This beam joins the two steered wheels of a 450 kg delivery vehicle and carries its front springs. Work from the middle of the beam.

- A flat steel fork plate is welded to each end, with its face at 218 mm.
- Spring seats are welded on at 130 mm each side, and a steering bracket at about 50 mm each side. All are notched for a 48 mm round, and the springs' U-bolts are bent to the same size.
- The wheels stand at 342 mm each side. Each pushes up with 1.1 kN standing and 2.2 kN over a bump.

It is welded, painted and used in rain, and the fork plates close its ends. One per vehicle, 100 a year.

A 48 mm round is given, so what remains is wall, steel and length. The forks' faces make it 436 mm long, sawn square at both ends for the welds.

Between the springs the bending moment is constant: 2.2 kN x (342 - 130) mm = 468 N m. A tube with 3 mm wall has a section modulus of 4490 mm³, so the stress is 104 MPa. S355 welds well and leaves a good margin. A solid bar would weigh over four times as much.

The forks close the tube, so a 6 mm hole in the middle of the underside vents it during welding and drains it afterwards. That is the lowest point but also the side in tension. At the edge of the hole the stress is about three times the general one, some 310 MPa over a bump, still under yield. It is the place to inspect for cracks.

The part in build123d (millimetres):

```python
"""Front beam, lying along z from its left end at z = 0: its middle is at z = 218, and +x points down."""

from math import hypot
from build123d import *

VENT_D = 6
AXLE_D = 48
AXLE_WALL = 3
KINGPIN_Y = 260
FORK_T = 8
FORK_THROAT = 34
BEAM_LENGTH = 2 * (KINGPIN_Y - FORK_THROAT - FORK_T)


def on(point, z=(0, 0, 1), x=None):
    """A place at point with its z axis, and its x axis if that matters."""
    return Location(Plane(origin=point, z_dir=z, x_dir=x))


def chamfered(profile):
    """The corners of a closed profile; a third number at a corner is its chamfer."""
    points = []
    for before, here, after in zip(profile[-1:] + profile[:-1], profile, profile[1:] + profile[:1]):
        if len(here) == 2:
            points.append(here)
            continue
        for other in (before, after):
            share = here[2] / hypot(other[0] - here[0], other[1] - here[1])
            points.append((here[0] + (other[0] - here[0]) * share, here[1] + (other[1] - here[1]) * share))
    return points


def outline(points, plane=Plane.XY):
    """A polygon, anticlockwise in its plane."""
    area = sum(a[0] * b[1] - a[1] * b[0] for a, b in zip(points, points[1:] + points[:1]))
    with BuildSketch(plane) as sketch:
        Polygon(*(points if area > 0 else points[::-1]), align=None)
    return sketch.sketch


def half_section(profile):
    """The face that a round piece is revolved from: (radius, z) corners."""
    return outline(chamfered(profile), Plane.XZ)


def ring(bore, outside, z0, z1, edge=0.0):
    """The profile of a plain ring; edge, if given, is the lead-in on all four edges."""
    return [(r / 2, z, edge) if edge and r else (r / 2, z) for r, z in ((bore, z0), (outside, z0), (outside, z1), (bore, z1))]


CUT = Mode.SUBTRACT

with BuildPart() as beam:
    revolve(half_section(ring(AXLE_D - 2 * AXLE_WALL, AXLE_D, 0, BEAM_LENGTH)), Axis.Z)
    with Locations(on((AXLE_D / 2, 0, BEAM_LENGTH / 2), (1, 0, 0))):
        Cylinder(VENT_D / 2, 4 * AXLE_WALL, mode=CUT)

result = beam.part
```
